A welding cart has a round cross bar under its front castor blocks. The collar sits on the bar beside a block, so that a knock on the bar's end is passed into the block by contact.

Measured from the cart's middle:
- The block's outer side face is at 289.5. Its underside touches the top of the bar.
- The bar is 19.05 across as far as 315, then 15 across to its end at 365.
- The collar goes on over the bar's end and must stay fixed on the 19.05 part. Bar and block are steel.
- Load: 500 N along the bar, toward the block.
- Ankle height, so no sharp edges. Workshop floor, often damp.
- 400 a year.

The push has to cross from the collar's end face to the block's side face, so the collar must stand well above the bar. At 38 outside it rises 9.5 over the bar's surface and overlaps the block by the same amount. For 500 N that is ample.

There are 25.5 between the block and the step in the bar. A width of 16 leaves 9.5 for the weld bead on full-diameter bar.

The bore is 19.25, which slides over 19.05 bar without forcing and leaves a gap the weld easily closes. Chamfers of 0.5 at the bore help it on; 1 mm chamfers outside take off the sharp rims.

I turn it from S235 bar, which welds to the bar without preparation. It is drilled, bored and parted off in one simple job, with no tooling to pay for. Bare S235 rusts on a damp floor, so the collar is painted together with the bar once it is welded on.

CAD program (build123d, mm):

```python
"""Bar collar. The bar's axis is z; z = 0 is the end face against the block, 289.5 from the cart's middle, and z points to the bar's end."""

import math
from build123d import *

TUBE_D = 19.05
COLLAR_D = 38
COLLAR_W = 16


def sin(degrees):
    return math.sin(math.radians(degrees))


def tan(degrees):
    return math.tan(math.radians(degrees))


def outline(points, plane=Plane.XY):
    """A face through corners (u, v); (u, v, c) is chamfered by c, and (u, v, "R", r) is rounded."""
    spots, edges, turns = [Vector(p[0], p[1]) for p in points], [], []
    for k, (corner, at) in enumerate(zip(points, spots)):
        back, on = (spots[k - 1] - at).normalized(), (spots[(k + 1) % len(spots)] - at).normalized()
        half = back.get_angle(on) / 2
        reach = 0 if len(corner) == 2 else corner[2] if len(corner) == 3 else corner[3] / tan(half)
        crown = at + (back + on).normalized() * corner[3] * (1 / sin(half) - 1) if len(corner) == 4 else None
        turns.append((at + back * reach, crown, at + on * reach))
    for (start, crown, end), (following, _, _) in zip(turns, turns[1:] + turns[:1]):
        if (end - start).length > 1e-6:
            edges.append(Edge.make_line(start, end) if crown is None else Edge.make_three_point_arc(start, crown, end))
        if (following - end).length > 1e-6:
            edges.append(Edge.make_line(end, following))
    return plane * Face(Wire(edges))


def turned(points, at=Location(), mode=Mode.ADD):
    """Revolves the half section (radius, z) about the z axis of at."""
    revolve(at * outline(points, Plane.XZ), Axis(at.position, Plane(at).z_dir), mode=mode)


bore = TUBE_D / 2 + 0.1
with BuildPart() as collar:
    turned([(bore, 0, 0.5), (COLLAR_D / 2, 0, 1), (COLLAR_D / 2, COLLAR_W, 1), (bore, COLLAR_W, 0.5)])

result = collar.part
```
